- Inner side of a figure's left upper arm: it closes the gap that the outer arm shell leaves toward the body.
- Datum: shoulder centre; "in" means toward the body.
- Arm tube: 25 across, runs down from the datum, 4.5° behind plumb. M4 threads on its inward side, turned 7.6° toward the back, 95 and 160 down, 4 deep.
- Outer shell: ends in an upright plane 18 in, with a wall that has a slot 26 wide along the tube. Together the two form one oval, about 86 wide and 92 deep.
- Shoulder disc: 88 across, on the horizontal shoulder axis, reaching out to the same plane.
- Elbow cover: its neck, 48 across, starts 221 down.
- The body's flank is 48 in. The cover is screwed to the tube before the arm is bolted to the body.
- Touched by hands, carries nothing. White, indoors, 40 a year.

Only the skin's shape and the reach to the tube matter here, since the piece carries nothing. Powder-printed PA12 with a 3 wall gives a curved shell with its bosses in one piece, then filled and painted white to match the outer shell.

Its edge stops 0.3 short of the outer shell, which leaves an even seam. The top is cut to a curve round the shoulder disc, also with 0.3 of room, and the foot ends just above the elbow's neck. On both sides of that curve the top ends level, 29 below the datum, with a roof of 3. Without the roof its corners would be open there, about 6 by 11 behind and 3 by 6 in front.

Two bosses, 13 across, reach past the seam's plane and land on the tube. Each has a floor of 6 under the screw's head, so an M4 x 10 puts its last 4 into the tube's thread. The heads lie sunk in 8.5 recesses on the side that faces the body, where nobody sees them.

The model, in CadQuery:

```python
"""Left arm cover, drawn in its place on the figure: x forward, y to the figure's left, z up from the floor. The shoulder centre is at (-8, 188, 1436)."""

import math
import cadquery as cq

BELT_Z0 = 1172
SHOULDER_X, SHOULDER_Y, SHOULDER_Z = -8, 188, 1436
ARMHOLE_Y = 140
UPPER_L, UPPER_LEAN = 260, 4.5  # shoulder to elbow; the elbow hangs behind the shoulder
FORE_DROP, FORE_TOE = 27, 7  # the forearm points down and inward
WALL = 3
SEAM = 0.3
UPPER_ARM_ROWS = [(1208, -69, 21, 41, 2.3, 2.3, 190), (1250, -68, 24, 43, 2.3, 2.3, 190), (1320, -63, 30, 43, 2.3, 2.3, 189), (1390, -58, 36, 43, 2.3, 2.3, 187),
                  (1430, -55, 38, 46, 2.3, 2.3, 181), (1460, -52, 37, 56, 2.3, 2.3, 164), (1482, -45, 31, 57, 2.2, 2.2, 145), (1494, -33, 19, 45, 2.1, 2.1, 133), (1500, -20, 6, 30, 2, 2, 126)]
ELBOW_NECK_L = 39
DISC_D, DISC_W = 88, 30
CLEAR = {2: 2.4, 3: 3.4, 4: 4.5, 6: 6.6, 8: 9}
BOSS_D, BOSS_RECESS, BOSS_FLOOR = 14, 8.5, 6  # a shell's boss for an M4 screw into the frame
ARM_D = 25
ARM_COVER_SCREWS = (95, 160)


def level(z, back, front, half, full_back, full_front, middle):
    """The closed outline of one row."""
    x, reach, points, count = (back + front) / 2, (front - back) / 2, [], 20
    for k in range(count):
        turn = math.pi * (1 + (1 + 2 * k) / count)
        c, s = math.cos(turn), math.sin(turn)
        full = (full_back + full_front) / 2 + c * (full_front - full_back) / 2
        r = (abs(c) ** full + abs(s) ** full) ** (-1 / full)
        points.append(cq.Vector(x + reach * r * c, middle + half * r * s, z))
    return cq.Wire.assembleEdges([cq.Edge.makeSpline(points, periodic=True, parameters=list(range(count + 1)))])


def even(rows, count):
    """Rows at even steps, on curves that pass through the given ones and never overshoot them."""
    steps = [math.hypot(b[0] - a[0], max(abs(v - u) for u, v in zip(a[1:4], b[1:4]))) for a, b in zip(rows, rows[1:])]
    rates = [[(v - u) / h for u, v in zip(a, b)] for a, b, h in zip(rows, rows[1:], steps)]
    slopes = [rates[0], *([2 * p * q / (p + q) if p * q > 0 else 0 for p, q in zip(a, b)] for a, b in zip(rates, rates[1:])), rates[-1]]
    out = []
    for i in range(count):
        s, k = i * sum(steps) / (count - 1), 0
        while k < len(steps) - 1 and s > steps[k]:
            s, k = s - steps[k], k + 1
        t, h = s / steps[k], steps[k]
        out.append([(1 + 2 * t) * (1 - t) ** 2 * a + t * (1 - t) ** 2 * h * p + t * t * (3 - 2 * t) * b + t * t * (t - 1) * h * q
                    for a, b, p, q in zip(rows[k], rows[k + 1], slopes[k], slopes[k + 1])])
    return out


def inset(rows, wall):
    """The rows of the room behind a wall, which keeps its thickness where the skin slopes."""
    out = []
    for k, row in enumerate(rows):
        a, b = rows[max(k - 1, 0)], rows[min(k + 1, len(rows) - 1)]
        up = b[0] - a[0]
        back, front, half = (wall * min(math.hypot(b[i] - a[i], up) / abs(up), 3.5) for i in (1, 2, 3))
        out.append([row[0], row[1] + back, row[2] - front, row[3] - half, *row[4:]])
    return out


def body(rows, wall=0, above=0):
    """A smooth solid through the rows or, with a wall, the room inside it; its top runs on by above, or stops short."""
    rows = inset(even(rows, 2 * len(rows) + 2), wall)
    if above:
        z = rows[-1][0] + above
        while z < rows[-2][0]:
            del rows[-1]
        a, b = rows[-1], rows[-2]
        rows[-1] = [u + (v - u) * (z - a[0]) / (b[0] - a[0]) for u, v in zip(a, b)]
        rows = even(rows, len(rows))
    return cq.Workplane(obj=cq.Solid.makeLoft([level(*row) for row in rows]))


def sin(degrees):
    return math.sin(math.radians(degrees))


def cos(degrees):
    return math.cos(math.radians(degrees))


UPPER_WAY = cq.Vector(-sin(UPPER_LEAN), 0, -cos(UPPER_LEAN))
FORE_WAY = cq.Vector(cos(FORE_TOE) * cos(FORE_DROP), -sin(FORE_TOE), -cos(FORE_TOE) * sin(FORE_DROP))
ELBOW = cq.Vector(SHOULDER_X, SHOULDER_Y, SHOULDER_Z) + UPPER_WAY * UPPER_L

# At the elbow: y up the arm, x toward the hand, z to the figure's right, square to upper arm and forearm.
ACROSS = UPPER_WAY.cross(FORE_WAY).normalized()
ELBOW_PLANE = cq.Plane(ELBOW, ACROSS.cross(UPPER_WAY), ACROSS)


def arm_cover_seats(height=0):
    """The places of the screws, at a height over the seats of their heads."""
    return (
        cq.Workplane(ELBOW_PLANE)
        .workplane(offset=ARM_D / 2 + BOSS_FLOOR + height)
        .pushPoints([(0, UPPER_L - t) for t in ARM_COVER_SCREWS])
    )


ARM_SPLIT_Y = ARMHOLE_Y + DISC_W + 0.1
ARM_FOOT = cq.Plane(ELBOW - UPPER_WAY * (ELBOW_NECK_L + SEAM), (0, 1, 0), UPPER_WAY * -1)


def above_foot(rise=0):
    """All the space of the upper arm over its foot."""
    return cq.Workplane(ARM_FOOT).workplane(offset=rise).rect(600, 600).extrude(400)


def disc_room(wall):
    return cq.Workplane("XZ", origin=(SHOULDER_X, 200, SHOULDER_Z)).circle(DISC_D / 2 + SEAM + wall).extrude(100)


top = SHOULDER_Z - DISC_D / 3
# the room stops under it, which leaves a roof on both sides of the disc
above_room = cq.Workplane("XY", origin=(-100, 0, top - WALL)).box(200, 250, 100 + WALL, centered=False)

# The room inside the shell, less the bosses that reach from its wall to the frame.
room = (
    body(UPPER_ARM_ROWS[:-1], WALL, above=-WALL)
    .intersect(above_foot(WALL))
    .cut(disc_room(WALL))
    .cut(above_room)
    .cut(arm_cover_seats(-BOSS_FLOOR).circle(BOSS_D / 2).extrude(BOSS_FLOOR + 70))
)

inner_half = cq.Workplane("XY", origin=(-100, 100, BELT_Z0)).box(200, ARM_SPLIT_Y - SEAM - 100, top - BELT_Z0, centered=False)

result = (
    body(UPPER_ARM_ROWS)
    .intersect(above_foot())
    .intersect(inner_half)
    .cut(disc_room(0))
    .cut(room)
    .union(arm_cover_seats(-BOSS_FLOOR).circle(BOSS_D / 2 - 0.5).extrude(2 * BOSS_FLOOR))
    .cut(arm_cover_seats(-BOSS_FLOOR - 1).circle(CLEAR[4] / 2).extrude(BOSS_FLOOR + 1))
    .cut(arm_cover_seats().circle(BOSS_RECESS / 2).extrude(70))
)
```
